- Carries a steered wheel's gear unit on the suspension upright.
- Datum: steering axis, y outward, z up from the upright's shelf.
- Upright: 88 mm wide, x ±44; post face at y -81.3; shelf out to y -57, with M6 threads at x ±11 and ±33, y -66.
- Suspension links turn close beside the post, beyond x ±44; their ends reach out to y -79.3 and up to z 6.
- Gear housing: its foot, x ±47.8 and y ±50, stands at z 8. It overhangs one side above z 13. M5 screws come down at (±22, ±44).
- A 47 mm bearing ring stands out of the housing down to z 6 and must centre it.
- Lip seal 30 × 40 × 5 round the spindle, from z 0. A flange turns 2 mm below.
- Two M6 steering stops hang at (±35, 49).
- Load: 400 N up on the axis, with 315 N sideways at the floor, 225 mm below.
- Wet, outdoors; 1,200 a year.

The wheel hangs out beyond the shelf, so this is a short cantilever. About the shelf's screws the load is 400 × 0.066 + 315 × 0.229 = 98 N·m. An 8 mm plate of 6061-T6, some 94 mm wide there and with about 10 mm lost at each countersunk hole, has 576 mm³ left. That gives about 170 MPa, which the alloy carries.

It is milled from plate because the bearing and seal bores must share one axis; both are cut in one set-up. The upper bore, 47.03 mm and 2.2 deep, takes the bearing ring and so centres the housing. The lower one holds the seal.

The long edges rise into ribs 4 mm wide, up to z 12.5. That leaves 0.2 mm beside the housing's foot and 0.5 below its overhang. The M6 heads are countersunk, and the M5 and stop threads go straight through the plate.

CAD program (FreeCAD, mm):

```python
"""Carrier plate, about the steering axis. Here z is measured from the floor: the upright's shelf, the brief's z 0, lies at 225."""

import math
import FreeCAD as App
import Part
from FreeCAD import Vector

TRACK = 364
ENDS = (-1, 1)
CLEAR = {3: 3.4, 4: 4.5, 5: 5.5, 6: 6.6, 8: 9}  # clearance holes
SINK = 2.24  # ISO 10642 head, in screw diameters
LEAD_IN = 0.4
PIVOT_Y = 38
LINK_L = 56
LINK_ANGLE = 6
POST_X = 44
POST_T = 14
OUTER_Y = PIVOT_Y + LINK_L * math.cos(math.radians(LINK_ANGLE))
SHELF_Y = -57
SHELF_SCREW_Y = -66
SHELF_SCREWS = (-33, -11, 11, 33)
PLATE_Z, PLATE_T, PLATE_X, PLATE_Y, RIB_T, RIB_Z = 225, 8, 52, 57, 4, (228, 237.5)
PLATE_IN = OUTER_Y + POST_T / 2 - TRACK / 2
PEG_X = 35
PEG_Y = 49
BOX_Z = PLATE_Z + PLATE_T
BOX_Y = 50
BOX_SCREWS = [(x, y) for x in (-22, 22) for y in (-44, 44)]
MAIN_BEARING = (25, 47, 12)
PLATE_PILOT = MAIN_BEARING[1] + 0.03  # the lower bearing centres the housing on its plate
SPINDLE_SEAL = (30, 40, 5)
PILOT_Z = 230.8


def outline(points):
    """A flat face through corners (x, y, radius)."""
    corners = []
    for i, (x, y, r) in enumerate(points):
        p = Vector(x, y, 0)
        before = (Vector(*points[i - 1][:2], 0) - p).normalize()
        after = (Vector(*points[(i + 1) % len(points)][:2], 0) - p).normalize()
        half = before.getAngle(after) / 2
        setback = r / math.tan(half)
        middle = p + (before + after).normalize() * (r / math.sin(half) - r)
        corners.append((p + before * setback, middle, p + after * setback))
    edges = []
    for i, (start, middle, end) in enumerate(corners):
        edges.append(Part.Arc(start, middle, end).toShape())
        edges.append(Part.LineSegment(end, corners[(i + 1) % len(corners)][0]).toShape())
    return Part.Face(Part.Wire(edges))


def mirrored(half):
    """A whole outline from the corners of its +x half, listed from the bottom up."""
    return half + [(-p[0], *p[1:]) for p in reversed(half)]


def seat(d, depth):
    """A bored seat below z = 0, with its lead-in."""
    bore = Part.makeCylinder(d / 2, depth - LEAD_IN, Vector(0, 0, -depth))
    return bore.fuse(Part.makeCone(d / 2, d / 2 + LEAD_IN, LEAD_IN, Vector(0, 0, -LEAD_IN)))


def plate_outline():
    return outline(mirrored([(POST_X, PLATE_IN, 2), (POST_X, SHELF_Y - 14, 7), (PLATE_X, SHELF_Y, 7), (PLATE_X, PLATE_Y, 1)]))


inside = PLATE_X - RIB_T
plate = plate_outline().translated(Vector(0, 0, PLATE_Z)).extrude(Vector(0, 0, RIB_Z[1] - PLATE_Z))
plate = plate.cut(Part.makeBox(2 * inside, 200, 10, Vector(-inside, -100, BOX_Z)))
plate = plate.cut(Part.makeBox(200, 100, 10, Vector(-100, -BOX_Y - 100, BOX_Z)))
for e in ENDS:
    plate = plate.cut(Part.makeBox(2 * RIB_T, 200, 10, Vector(e * PLATE_X - RIB_T, -100, RIB_Z[0] - 10)))
plate = plate.removeSplitter()

plate = plate.cut(seat(PLATE_PILOT, BOX_Z - PILOT_Z).translated(Vector(0, 0, BOX_Z)))
seal_seat = seat(SPINDLE_SEAL[1], PLATE_T).rotated(Vector(0, 0, 0), Vector(1, 0, 0), 180)
plate = plate.cut(seal_seat.translated(Vector(0, 0, PLATE_Z)))

holes = [(x, y, 5 / 2) for x, y in BOX_SCREWS]
holes += [(e * PEG_X, PEG_Y, 6 / 2) for e in ENDS]
holes += [(x, SHELF_SCREW_Y, CLEAR[6] / 2) for x in SHELF_SCREWS]
for x, y, r in holes:
    plate = plate.cut(Part.makeCylinder(r, PLATE_T + 2, Vector(x, y, PLATE_Z - 1)))

sink_depth = 6 * SINK / 2 - CLEAR[6] / 2
for x in SHELF_SCREWS:
    plate = plate.cut(Part.makeCone(CLEAR[6] / 2, 6 * SINK / 2, sink_depth, Vector(x, SHELF_SCREW_Y, BOX_Z - sink_depth)))

result = plate.removeSplitter()
Part.show(result)
```
